The last hollow link of a small robot arm holds two joint modules whose axes cross; take the crossing as origin, the bend axis as y and the tool axis as x, in mm. The bend module seats at y = −90 facing −y, the tool module at x = 29 facing +x and shrouded to x = 63; each has a 57.96 body reaching 55 behind its seat, a 74 flange whose glide ring, 14 in front of the seat, seals in a 75 bore, eight M3 screws on a 64 circle and a 3 dowel between two of them, while a rear cover (49.6 spigot, three M3 on a 60 circle, one toward +z) closes x = −42 at y = −3, a 25 switch with a 6.6 x 14 stem sits at (4, −32, −44) facing −z, and a cable clip takes one M4 at (0, −24, 46) facing +z. Both joints peak at 28 N m, in greenhouse spray, and ten heads a year are needed.

Two modules crossing inside one skin leave a cavity that no cutter reaches from outside, so the head is sand cast in A356-T6 over cores and milled only at its three openings. The general wall is 4.5 mm.

Each module seats on an 8 mm thick ring with a 58 mm bore. That gives the M3 threads 2.7 diameters of aluminium. Eight screws at about 3 kN pass 8 × 3 × 0.15 × 32 = 115 N m by friction, against 28.

The tool module stands 34 mm deep in a 75 mm bore, with 0.5 mm round its flange. The module's glide ring closes that gap at x = 43, and it must: toward the neck, the room for the bend module's boards breaks through the outer edge of the seat, 13 mm wide. The wall there thins to about 3 mm at the mouth; it shrouds the module and holds its seal, but carries no joint load.

The 50 mm rear opening supports the core in the mould and later gives access to the leads behind the tool module. Its cover threads end blind, so no water passes them. Switch and clip get cast bosses, drilled afterwards.

The part in CadQuery (millimetres):

```python
"""Wrist head."""

import math
import cadquery as cq

LEAD_IN = 0.5
SLIP = 0.04
FLANGE_L = 88
NECK_L = 90  # from the head's axis to the seam of the wrist
LINK_WALL = 4.5
RING_T = 8
RIM_T = 7
RIM_W = 13
STOCK = 3
CAP_BOSS, CAP_THREAD = (9, 12), 9  # the caps' threads end blind, so that none passes the seal
WRIST_R = 41
HEAD_X = (-42, 63)
BUTTON_AT, BUTTON_D, BUTTON_Z, BUTTON_STEM = (4, -32), 25, 44, 14
MARK_D, MARK_DEPTH, MARK_FROM_SEAM = 2.5, 0.5, 4  # a dot on each side of a seam; the two meet at the joint's zero
SECTIONS = 10
HEAD_ROWS = [(-45, -41, 35, 38), (-25, -43, 42, 42), (5, -43, 44, 44), (35, -42, 43, 43), (66, -40.5, 40.5, 40.5)]
NECK_ROWS = [(-93, -41, 41, 41), (-70, -41, 41, 41), (-52, -42, 41, 41), (-38, -48, 41, 41), (-22, -50, 39, 39), (-8, -44, 34, 36)]
HEAD_REAR_Y = -3
HEAD_REAR_R = 38
PAD_D = 16
PAD_HOLE = 11
HEAD_CLIP_AT, HEAD_CLIP_SEAT = (0, -24), 46

# The small joint. Along z, 0 is the face of the link that holds the motor, and the output looks up.
FACE = 47  # output face
SLEEVE, SKIRT = 58, 75
PCD, SCREWS, SCREW_D = 64, 8, 3
BOARD_D, BOARD_Z = 56, -50.7
ROLL_FACE = FLANGE_L - 12 - FACE  # where the last module seats inside the head
SUNK = HEAD_X[1] - ROLL_FACE

PLUS_X = (1, 0, 0)
MINUS_X = (-1, 0, 0)
PLUS_Y = (0, 1, 0)
UP = (0, 0, 1)
DOWN = (0, 0, -1)
NECK = cq.Plane((0, -NECK_L, 0), UP, PLUS_Y)
ROLL = cq.Plane((ROLL_FACE, 0, 0), UP, MINUS_X)
HEAD_REAR = cq.Plane((HEAD_X[0], HEAD_REAR_Y, 0), UP, MINUS_X)
BUTTON = cq.Plane((*BUTTON_AT, -BUTTON_Z), PLUS_X, DOWN)
CLIP = cq.Plane((*HEAD_CLIP_AT, HEAD_CLIP_SEAT), PLUS_X, UP)


def rod(on, d, z, at=((0, 0),)):
    return cq.Workplane(on).workplane(offset=z[0]).pushPoints(at).circle(d / 2).extrude(z[1] - z[0])


def turned(on, profile):
    """Revolves a profile of (diameter, z) about the plane's z."""
    side = cq.Plane(on.origin, on.xDir, on.xDir.cross(on.zDir))
    return cq.Workplane(side).polyline([(d / 2, z) for d, z in profile]).close().revolve(360, (0, 0, 0), (0, 1, 0))


def bore(on, d, start, end):
    """A bore with a lead-in at its start."""
    lead = math.copysign(LEAD_IN, end - start)
    return turned(on, [(0, start), (d + 2 * LEAD_IN, start), (d, start + lead), (d, end), (0, end)])


def circle_of(d, count, first=0.0):
    return [(d / 2 * math.cos(a), d / 2 * math.sin(a)) for a in (math.radians(first + 360 * k / count) for k in range(count))]


def zero_mark(at, radius):
    end = radius - MARK_DEPTH
    return turned(cq.Plane(at, PLUS_X, DOWN), [(0, radius + 1), (MARK_D, radius + 1), (MARK_D, end), (0, end - 0.3 * MARK_D)])


def section(x, y0, y1, half):
    """A link's outline across x, in two halves that meet at the parting z = 0."""
    y, wide = (y0 + y1) / 2, (y1 - y0) / 2
    turns = [k * math.pi / 400 for k in range(401)]
    fine = [cq.Vector(x, y + wide * math.cos(t), half * math.sin(t)) for t in turns]
    run = [0]
    for a, b in zip(fine, fine[1:]):
        run.append(run[-1] + (b - a).Length)
    points = [fine[0]]
    for k in range(1, 12):
        s = run[-1] * k / 12
        i = sum(r <= s for r in run) - 1
        points.append(fine[i] + (fine[i + 1] - fine[i]) * ((s - run[i]) / (run[i + 1] - run[i])))
    points.append(fine[-1])
    edges = []
    for side in (1, -1):
        ways = [cq.Vector(0, 0, way * side * run[-1] / 12) for way in (1, -1)]
        edges.append(cq.Edge.makeSpline([cq.Vector(p.x, p.y, side * p.z) for p in points], ways, parameters=list(range(13)), scale=False))
    return cq.Wire.assembleEdges(edges)


def even(rows):
    """Rows at even steps, on curves that pass through the given ones and never overshoot them."""
    steps = [math.hypot(b[0] - a[0], max(abs(v - u) for u, v in zip(a[1:], b[1:]))) for a, b in zip(rows, rows[1:])]
    rates = [[(v - u) / h for u, v in zip(a, b)] for a, b, h in zip(rows, rows[1:], steps)]
    slopes = [rates[0], *([2 * p * q / (p + q) if p * q > 0 else 0 for p, q in zip(a, b)] for a, b in zip(rates, rates[1:])), rates[-1]]
    out = []
    for i in range(SECTIONS):
        s, k = i * sum(steps) / (SECTIONS - 1), 0
        while k < len(steps) - 1 and s > steps[k]:
            s, k = s - steps[k], k + 1
        t, h = s / steps[k], steps[k]
        out.append([(1 + 2 * t) * (1 - t) ** 2 * a + t * (1 - t) ** 2 * h * p + t * t * (3 - 2 * t) * b + t * t * (t - 1) * h * q
                    for a, b, p, q in zip(rows[k], rows[k + 1], slopes[k], slopes[k + 1])])
    return out


def skin(rows, wall=0):
    """A smooth solid along x through the rows; with a wall, the room inside it."""
    rows = even(rows)
    wires = []
    for k, (x, y0, y1, half) in enumerate(rows):
        before, after = rows[max(k - 1, 0)], rows[min(k + 1, len(rows) - 1)]
        a, b = (wall * math.hypot(1, (after[i] - before[i]) / (after[0] - before[0])) for i in (1, 2))
        wires.append(section(x, y0 + a, y1 - b, half - min(1.15 * wall, max(a, b))))
    return cq.Workplane(obj=cq.Solid.makeLoft(wires))


def skins(wall=0):
    """The head along x and the neck along y."""
    return skin(HEAD_ROWS, wall).union(skin(NECK_ROWS, wall).rotate((0, 0, 0), (0, 0, 1), 90))


cap_screws = circle_of(2 * HEAD_REAR_R - 16, 3)

# The link as cast, with stock on its faces, and solid.
body = (
    skins()
    .union(turned(BUTTON, [(0, -20), (BUTTON_D + 7, -20), (BUTTON_D + 3, 0), (0, 0)]))
    .union(turned(CLIP, [(0, -16), (PAD_D + 4, -16), (PAD_D, 0), (0, 0)]))
)

# What the cores leave free: the hollow of the link, and the bores less their stock.
prints = STOCK + 1
room = (
    skins(LINK_WALL)
    .cut(rod(NECK, 2 * WRIST_R + 3, (-10, RING_T)))
    .union(rod(NECK, SLEEVE - 2 * STOCK, (-prints, RING_T)))
    .cut(rod(ROLL, 2 * WRIST_R + 3, (-SUNK - 10, RING_T)))
    .union(rod(ROLL, SLEEVE - 2 * STOCK, (-SUNK - prints, RING_T)))
    .union(rod(ROLL, SKIRT - 2 * STOCK, (-SUNK - prints, -STOCK)))
    .union(rod(NECK, BOARD_D + 3.5, (RING_T + 6, 6.4 - BOARD_Z)))  # room for the neck's boards
    .cut(rod(HEAD_REAR, 4 * HEAD_REAR_R, (-RIM_T, 10)))
    .union(rod(HEAD_REAR, 2 * (HEAD_REAR_R - RIM_W - STOCK), (-RIM_T, prints)))
    .cut(rod(HEAD_REAR, CAP_BOSS[0], (-CAP_BOSS[1], 0), cap_screws))
    .cut(rod(CLIP, PAD_D - 3, (-15, 5)))  # bosses for threads
)
link = body.cut(room)

# The mouths: each holds a module, and the one for the roll lies sunk in a bore.
for on, sunk, first, dowel in ((NECK, 0, 0, -112.5), (ROLL, SUNK, 180 / SCREWS, 0)):
    link = link.cut(rod(on, 2 * WRIST_R + 3, (-sunk - STOCK - 1, -sunk)))
    if sunk:
        link = link.cut(bore(on, SKIRT, -sunk, 0))
    link = (
        link.cut(bore(on, SLEEVE, 0, RING_T + 0.5))
        .cut(rod(on, SCREW_D, (0, RING_T + 0.5), circle_of(PCD, SCREWS, first)))
        .cut(rod(on, SCREW_D + SLIP, (0, RING_T + 0.5), circle_of(PCD, 1, dowel)))
    )
link = link.cut(zero_mark((0, -NECK_L + MARK_FROM_SEAM, 0), WRIST_R))
link = link.cut(zero_mark((HEAD_X[1] - MARK_FROM_SEAM, 0, 0), WRIST_R))

# The pads' holes
link = link.cut(rod(BUTTON, 7, (-BUTTON_STEM, 0))).cut(rod(CLIP, 4, (-PAD_HOLE, 0)))

# The face, opening and threads under the rear cap
link = (
    link.cut(rod(HEAD_REAR, 4 * HEAD_REAR_R, (0, STOCK + 1)))
    .cut(bore(HEAD_REAR, 2 * (HEAD_REAR_R - RIM_W), 0, -RIM_T - 0.5))
    .cut(rod(HEAD_REAR, 3, (-CAP_THREAD, 0), cap_screws))
)

result = link
```
